A pipetting head runs along a cantilever arm. Design the arm's beam. Positions are forward/up in mm from its rear joint and the head rail's middle.

The joint plate has 5.5 mm holes at 0/-13 and 0/14, 12.5 from the beam's left face, and dowel holes of 4 mm at 0/-4 and 0/5, 4.5 and 20.5 from it.

Left face: 340 mm rail, nine M3 screws every 40 mm from 20.4/0; belt idler, M4, 364/36; sensor, 5 mm, 40/12.5; stop screw, M5, 22.4/-13; end cap, M3, 364/±10. Right: cover, M4, 50/-1, 292/-1, 352/-1; cable saddle, M3, 228/2, 228/22. Top: knob, M4, 366, 6.5 from the left face; cable clip, M3, -111, 3 from it.

A NEMA 17 motor at -80/36, pulley left, slides 5 mm to tension the belt. Cables run from there to the saddle. The arm's carriage and its rail beam, between -10 and -50, rise to 21; a wall above ends at 63.

Tips push up with 25 N at 321, 69.5 mm left of the beam's left face. 300 a year.

The beam must be stiff upward, light enough to move, and reach back over its carriage to its motor. I mill it from one piece of aluminium 6061-T6, so rail and idler share one left face, and anodise it black.

The arm is 376 mm long, 77 mm high and 25 mm thick. Two pockets from the right leave a 6 mm web, with a second moment of about 620,000 mm⁴. The tip's push bends it by 25 x 321³ / (3 x 69,000 x 620,000) = 0.006 mm. The push acts 69.5 mm to the left, so it also twists the open section, whose torsion constant is about 68,000 mm⁴, by 25 x 69.5 x 321 / (26,000 x 68,000) = 0.0003 rad. That lifts the tip by another 0.02 mm, so it rises about 0.03 mm in all, which is still little. A lower bar, 27 mm high, stays solid for the rail's screws. A 26 mm rib between the pockets takes the cable saddle.

Behind the joint only the web goes on, as a tail 130 mm long. Its neck passes 5 mm above the carriage. The motor sits on the tail in 5 mm slots. The rear pocket opens toward it, so the cables lie inside the arm.

Two dowel holes in the rear end fix the arm's place on its plate. Pocket corners have a 9 mm radius for a stout cutter.

The model, in CadQuery:

```python
"""Arm beam.

x runs right from the left face, y backward and z up.
The rear joint lies at y = 440, the head rail's middle at z = 198.
"""

import cadquery as cq

UP, LEFT, RIGHT, FRONT, BACK = (0, 0, 1), (-1, 0, 0), (1, 0, 0), (0, -1, 0), (0, 1, 0)
BOTH = (-1, 1)
SHEET = 1.5
Y_GUIDE = dict(length=340, rail_h=10, pitch=40, sink=4.5, block_l=58.8)
Y_MOTOR = dict(pitch=31, pilot=22)  # NEMA 17
Y_TRAVEL = (-264, 1)
Y_PULLEYS, Y_BELT_Z, Y_RAIL_Z = (76, 520), 234, 198
Y_TAKE_UP = 5
ARM_T, ARM_Y, ARM_Z, WEB, TAIL_Y = 25, (64, 440), (177, 254), 6, 570
ARM_COVER_X = (-13.5, ARM_T + SHEET)
X_PLATE_Y = (440, 450)
ARM_DOWELS = [(4.5, ARM_Y[1], 194), (20.5, ARM_Y[1], 203)]
KNOB_AT, LOOP_Y, NECK_TIE_Y = (6.5, 74), 560, 470
SADDLE_H = 13
SADDLE_PITCH = 20
ARM_SADDLE = (212, 210)
TIP_Y = 383
SENSOR_L = 18
LOOP_CLIP = (4.2, 1)
CLIP_REACH = 9


def rail_holes(guide, middle):
    count = int((guide["length"] - 10) // guide["pitch"]) + 1
    return [middle + (k - (count - 1) / 2) * guide["pitch"] for k in range(count)]


Y_STOP = TIP_Y + Y_TRAVEL[0] - Y_GUIDE["block_l"] / 2
Y_RAIL_Y = Y_STOP + Y_GUIDE["length"] / 2
Y_SENSOR = (-3.5, 400, 210.5)
PITCH = {3: 0.5, 4: 0.7, 5: 0.8}
CAP_HEAD = {3: 5.5, 4: 7, 5: 8.5}
# thread, length, way, seats
SCREWS = {
    "Arm screw": (5, 16, BACK, [(ARM_T / 2, X_PLATE_Y[1] - 5.5, z) for z in (185, 212)]),
    "Y rail screw": (3, 12, LEFT, [(Y_GUIDE["sink"] - Y_GUIDE["rail_h"], y, Y_RAIL_Z) for y in rail_holes(Y_GUIDE, Y_RAIL_Y)]),
    "Y stop screw": (5, 10, LEFT, [(0, TIP_Y + Y_TRAVEL[1] + (Y_GUIDE["block_l"] + CAP_HEAD[5]) / 2, 185)]),
    "End cap screw": (3, 12, LEFT, [(-6, 76, Y_RAIL_Z + s * 10) for s in BOTH]),
    "Arm cover screw": (4, 8, RIGHT, [(ARM_COVER_X[1], y, 197) for y in (88, 148, 390)]),
    "Arm saddle screw": (3, 20, RIGHT, [(ARM_COVER_X[1] + SADDLE_H, ARM_SADDLE[0], ARM_SADDLE[1] + s * SADDLE_PITCH / 2) for s in BOTH]),
    "Cable clip screw": (3, 8, UP, [(WEB / 2, LOOP_Y - CLIP_REACH, ARM_Z[1] + 2 * LOOP_CLIP[1])]),
}


def facing(at, way):
    """A workplane whose z axis points along way."""
    return cq.Workplane(cq.Plane(origin=at, normal=way))


def thread_hole(part, d, depth, at, way):
    part = part.cut(facing(at, way).circle(d / 2).extrude(-depth))
    return part.cut(facing(at, way).circle((d - PITCH[d]) / 2).extrude(-depth - 2 * PITCH[d]))


neck = 221

# tail that carries the Y motor behind the X beam
tail = (
    cq.Workplane("YZ")
    .polyline([
        (ARM_Y[1] - 1, ARM_Z[0]), (ARM_Y[1], ARM_Z[0]), (ARM_Y[1], neck + 3), (497, neck + 3),
        (497, 212), (TAIL_Y, 212), (TAIL_Y, ARM_Z[1]), (ARM_Y[1] - 1, ARM_Z[1]),
    ])
    .close()
    .extrude(WEB)
    .edges("|X")
    .filter(lambda e: abs(e.Center().z - (neck + 3)) < 0.01)
    .fillet(4.5)
)
motor_face = cq.Workplane("YZ", origin=(0, Y_PULLEYS[1], Y_BELT_Z))
pilot = Y_MOTOR["pilot"] + 0.2
tail = tail.cut(motor_face.slot2D(Y_TAKE_UP + pilot, pilot).extrude(WEB))
tail = tail.cut(
    motor_face.rarray(Y_MOTOR["pitch"], Y_MOTOR["pitch"], 2, 2).slot2D(Y_TAKE_UP + 3.5, 3.5).extrude(WEB)
)
# for cable ties
tail = tail.cut(
    cq.Workplane("YZ").pushPoints([(NECK_TIE_Y, 248), (NECK_TIE_Y, 230)]).circle(2.25).extrude(WEB)
)

beam = (
    cq.Workplane("XY")
    .box(ARM_T, ARM_Y[1] - ARM_Y[0], ARM_Z[1] - ARM_Z[0], centered=False)
    .translate((0, ARM_Y[0], ARM_Z[0]))
    .union(tail)
)

# lightening pocket and cable channel
pocket = (
    cq.Workplane("YZ", origin=(WEB, (90 + 200) / 2, (204 + 249) / 2))
    .rect(200 - 90, 249 - 204)
    .extrude(ARM_T)
    .edges("|X")
    .fillet(9)
)
channel = (
    cq.Workplane("YZ", origin=(WEB, 0, 0))
    .polyline([(226, 204), (416, 204), (416, neck + 3), (TAIL_Y, neck + 3), (TAIL_Y, 249), (226, 249)])
    .close()
    .extrude(ARM_T)
    .edges("|X and (not >Y)")
    .fillet(9)
)
beam = beam.cut(pocket).cut(channel)

# clears the cover's bend
beam = beam.cut(
    cq.Workplane("XY")
    .box(SHEET, ARM_Y[1] - ARM_Y[0], SHEET, centered=False)
    .translate((ARM_T - SHEET, ARM_Y[0], ARM_Z[1] - SHEET))
)

beam = thread_hole(beam, 4, 10, (0, Y_PULLEYS[0], Y_BELT_Z), LEFT)
beam = thread_hole(beam, 4, 10, (*KNOB_AT, ARM_Z[1]), UP)
beam = beam.cut(facing(Y_SENSOR, RIGHT).circle(5 / 2).extrude(SENSOR_L))
for at in ARM_DOWELS:
    beam = beam.cut(facing(at, FRONT).circle(4 / 2).extrude(8))
for d, length, way, seats in SCREWS.values():
    for at in seats:
        beam = thread_hole(beam, d, length + 2 * PITCH[d], at, way)

result = beam
```
